Each motor of our drone stands on a saddle that rests on a round carbon tube. I need the lower half of that clamp. It must stop the saddle from sliding, turning or lifting.

Origin on the tube's axis, x along the tube, z up. The tube is 10 mm across. The saddle above is 28 mm across, grooved for the tube, and its flat underside is at z = 0.1. It has M3 threads at y = 9 and y = -9, and the screws come from below. The motor pulls the saddle up with 20 N at full speed, with vibration. In a hard landing the ground comes within 8.5 mm below the axis, so keep everything above that. Air from the rotor blows past. Four per craft make 200 a year.

Two screws and a tube set the layout: a half shell under the tube with an ear on each side. At 200 a year I print it in PA12 powder, groove up, with no tool.

The faces stop at z = -0.5, so 0.6 mm stays open to the saddle. The screws must pinch the tube before the faces can meet, and powder printing is often 0.2 mm out. A gap of 0.2 mm would be too little: if this groove and the saddle's each came out 0.1 mm too deep, the faces would meet first and the saddle could slide. Of the 0.6 mm gap, 0.2 mm is left for the pinch even with both grooves 0.2 mm too deep. The half shell is 22 mm long, to resist tilting, and 2 mm thick under the tube. Its lowest point is 7 mm below the axis, 1.5 mm clear of the ground in a hard landing.

The motor's 20 N puts 10 N on each screw. At most, 10 x 9 = 90 N mm bends the 22 x 2 mm section, which is 6 MPa; tightening the screws adds to that. The ears are 3.4 mm thick, and end at the saddle's width. The screw heads, 5.7 mm across, just fit beside the shell.

The part in OpenSCAD (millimetres):

```openscad
// Motor mount. The cap that two screws draw toward the motor's saddle, pinching
// the tube before the gap can close; the origin is on the tube's axis.

$fn = 96;

CLEAR_M3 = 3.4;
MOTOR_D = 28;
TUBE_D = 10;
TUBE_Z = 22.5;
SOCKET_W = 13;
MOUNT_W = 22;
MOUNT_Z = 18.6;
SADDLE_Z = 0.1;  // the saddle's underside
CLAMP_GAP = 0.6;  // grooves printed too deep can take 0.4 of it
HEAD_ROOM = 6.2;
CAP_HOLES = [[0, -9], [0, 9]];
EAR_W = 11;
eps = 0.01;

module slot(length, width) {
    hull()
        for (side = [-1, 1])
            translate([0, side * (length - width) / 2])
                circle(d = width);
}

module along_x(r, length) {
    rotate([0, 90, 0])
        cylinder(r = r, h = length, center = true);
}

module screw_hole() {
    cylinder(d = CLEAR_M3, h = TUBE_D, center = true);
    mirror([0, 0, 1])
        cylinder(d = HEAD_ROOM, h = TUBE_D);
}

module mount() {
    difference() {
        union() {
            translate([0, 0, MOUNT_Z - TUBE_Z])
                linear_extrude(TUBE_Z - MOUNT_Z)
                    slot(MOTOR_D, EAR_W);
            along_x(SOCKET_W / 2 + 0.5, MOUNT_W);
        }

        // everything above the clamping gap's lower face
        translate([-MOTOR_D / 2 - eps, -MOTOR_D / 2 - eps, SADDLE_Z - CLAMP_GAP])
            cube([MOTOR_D + 2 * eps, MOTOR_D + 2 * eps, SOCKET_W]);

        along_x(TUBE_D / 2, MOUNT_W + 2 * eps);

        for (p = CAP_HOLES)
            translate([p[0], p[1], MOUNT_Z - TUBE_Z])
                screw_hole();
    }
}

mount();
```
